To mark the home position of a linear stage, something on the carriage has to enter a slotted light barrier, and the fitter must be able to shift it at least 1.5 mm toward the barrier. The datum is the front edge of the carriage's side face at the height of the screw axis: M2 threads lie 4 and 10 mm behind it and 2.7 mm below, and the barrier fills the space from 0.5 to 6.5 mm out from the side face, with a 5 mm slot centred on the axis height. At home the slot's mouth is 4.5 mm ahead of the datum and its root 11 mm, both come 2 mm closer if the carriage overruns, and nothing may touch even then; the part carries no load, and 2,000 are made a year.

With no load to carry, a piece of 0.8 mm DC01 sheet is enough. It is laser cut, bent once, tumbled and blackened.

The foot lies flat on the carriage under two M2 screws. Its slot, 2.2 x 9.8 mm, lets the flag move 1.6 mm forward. A narrow tab turns out through 90° at the front and carries a level tongue at axis height, with 2.1 mm free above and below it in the barrier's slot.

The tongue reaches 6.9 mm ahead of the carriage, so it is 2.4 mm into the slot at home. The worst case is the flag set fully forward with the carriage overrun. The tongue then stops 0.4 mm short of the slot's root, allowing for 0.1 mm of screw play. The foot's nose stands only 0.4 mm ahead of the carriage, because the barrier overlaps the sheet's thickness, and it keeps the same 0.4 mm. A round relief beside the bend stops the sheet tearing there.

The part in OpenSCAD (millimetres):

```openscad
// Flag. The origin is the datum on the carriage's side face; x runs forward to the barrier, y up and z out from that face.

$fn = 96;
eps = 0.01;

FLAG_HOLES = [4, 10];
FLAG_DROP = 2.7;
FLAG_T = 0.8;
FLAG_BEND_R = 0.8;
FLAG_TAIL = 15.5;
FLAG_NOSE = 0.4;
FLAG_H = 5.8;
FLAG_SLOT_W = 2.2;
FLAG_SET = 1.6;  // a short slot: set right forward, nose and tongue still clear the sensor by 0.4 at the hard end
FLAG_SLOT_L = FLAG_HOLES[1] - FLAG_HOLES[0] + FLAG_SET + FLAG_SLOT_W;
TAB_W = 2.2;
TAB_OUT = 5.5;
TAB_CUT = 1.5;
TONGUE_TIP = 6.9;
TONGUE_IN = 2.4;
FLAG_CORNER = 0.5;
FLAG_BEND_Y = -FLAG_T / 2 - FLAG_BEND_R;  // where the bend leaves the foot
FLAG_BEND_Z = FLAG_T + FLAG_BEND_R;  // where it reaches the tab

root = FLAG_NOSE - TAB_W;

// Points of an arc about c, from angle a0 through sweep.
function arc(c, r, a0, sweep, n = $fn / 4) =
    [for (i = [0 : n]) c + r * [cos(a0 + sweep * i / n), sin(a0 + sweep * i / n)]];

// The arc that rounds corner p between its neighbours a and b.
function corner(a, p, b, r) =
    let (
        u = (a - p) / norm(a - p),
        v = (b - p) / norm(b - p),
        half = acos(u * v) / 2,
        c = p + (u + v) / norm(u + v) * r / sin(half),
        start = p + u * r / tan(half) - c
    )
    arc(c, r, atan2(start[1], start[0]), -sign(cross(u, v)) * (180 - 2 * half));

// A polygon with one radius per corner; 0 leaves the corner sharp.
module rounded_polygon(points, radii) {
    n = len(points);
    polygon([
        for (i = [0 : n - 1])
            each (radii[i] > 0
                ? corner(points[(i + n - 1) % n], points[i], points[(i + 1) % n], radii[i])
                : [points[i]])
    ]);
}

// The slotted strip that lies on the carriage, up to the start of the bend.
module flag_foot() {
    top = FLAG_T / 2;
    difference() {
        rounded_polygon(
            [
                [-FLAG_TAIL, top - FLAG_H],
                [FLAG_NOSE, top - FLAG_H],
                [FLAG_NOSE, FLAG_BEND_Y],
                [root - FLAG_T, FLAG_BEND_Y],
                [root - FLAG_T, top],
                [-FLAG_TAIL, top]
            ],
            [FLAG_CORNER, FLAG_CORNER, 0, 0, FLAG_CORNER, FLAG_CORNER]
        );
        translate([root - FLAG_T / 2, FLAG_BEND_Y])
            circle(r = FLAG_T / 2);  // bend relief
        hull()
            for (x = [0, FLAG_SLOT_L - FLAG_SLOT_W])
                translate([-FLAG_HOLES[0] - x, -FLAG_DROP])
                    circle(d = FLAG_SLOT_W);
    }
}

// The quarter bend in section, with short straight ends that run into the foot and the tab.
module flag_bend() {
    centre = [FLAG_BEND_Y, FLAG_BEND_Z];
    polygon(concat(
        [[FLAG_BEND_Y - eps, 0]],
        arc(centre, FLAG_BEND_R + FLAG_T, -90, 90),
        [[FLAG_T / 2, FLAG_BEND_Z + eps], [-FLAG_T / 2, FLAG_BEND_Z + eps]],
        arc(centre, FLAG_BEND_R, 0, -90),
        [[FLAG_BEND_Y - eps, FLAG_T]]
    ));
}

// The level tab with its tongue; y is the distance from the carriage's side.
module flag_tab() {
    rounded_polygon(
        [
            [root, FLAG_BEND_Z],
            [FLAG_NOSE, FLAG_BEND_Z],
            [FLAG_NOSE, TONGUE_IN],
            [TONGUE_TIP, TONGUE_IN],
            [TONGUE_TIP, TAB_OUT],
            [root + TAB_CUT, TAB_OUT],
            [root, TAB_OUT - TAB_CUT]
        ],
        [0, 0, FLAG_CORNER, FLAG_CORNER, FLAG_CORNER, FLAG_CORNER, FLAG_CORNER]
    );
}

module flag() {
    union() {
        linear_extrude(FLAG_T)
            flag_foot();
        translate([root, 0, 0])
            rotate([90, 0, 90])
                linear_extrude(TAB_W)
                    flag_bend();
        translate([0, FLAG_T / 2, 0])
            rotate([90, 0, 0])
                linear_extrude(FLAG_T)
                    flag_tab();
    }
}

flag();
```
